A hydraulic jack in a shop press rides on a cross bar that slides up and down between two posts. Design the guide that keeps each end of the bar on its post.

Datum is the bar's end face, which is 88.9 mm wide and 47.6 mm high, in mild steel. The post is 101.6 mm from front to back, centred on the bar. Its nearest edge is 9.4 mm beyond the end face and its far side 57 mm beyond.

The guide slides about 210 mm along a powder-coated post, slowly, with a drop of oil at best. It needs about 1 mm of play at front and back. A pull on the pump handle pushes it sideways against the post with up to 300 N, anywhere along the post's depth. We make 6,000 a year.

One bent strip does this job. It is a U of 4.76 mm S235, laser cut and bent twice, with its back welded to the bar and its legs reaching along the front and back of the post. S235 bends and welds easily.

The legs are 103.6 mm apart inside, which gives the 1 mm of play a side. They are 62 mm long from the weld face, so they cover the post's whole depth and end 5 mm past it.

The worst push is at the post's far side, 52 mm from the inside of the back. A guide 40 mm high then sees 300 N x 52 mm / 151 mm³ = 103 MPa, under half of yield.

The inner bend radius is 5 mm, just over the thickness. It leaves a flat of 93.6 mm on the back, so the 88.9 mm bar lands between the bends with a little room for the weld.

The model, in CadQuery:

```python
"""Carriage guide."""

import cadquery as cq

GUIDE_LEG = 62
GUIDE_H = 40
GUIDE_T = 4.76
GUIDE_R = 5
GUIDE_GAP = 103.6


def bent_u(gap, height, t, r, width):
    """Back on the XY plane, legs towards +z."""
    inside = (
        cq.Workplane("YZ", origin=(0, 0, t))
        .rect(gap, height, centered=(True, False))
        .extrude(width / 2, both=True)
        .edges("|X and <Z")
        .fillet(r)
    )
    return (
        cq.Workplane("YZ")
        .rect(gap + 2 * t, height, centered=(True, False))
        .extrude(width / 2, both=True)
        .edges("|X and <Z")
        .fillet(r + t)
        .cut(inside)
    )


result = bent_u(GUIDE_GAP, GUIDE_LEG, GUIDE_T, GUIDE_R, GUIDE_H)
```
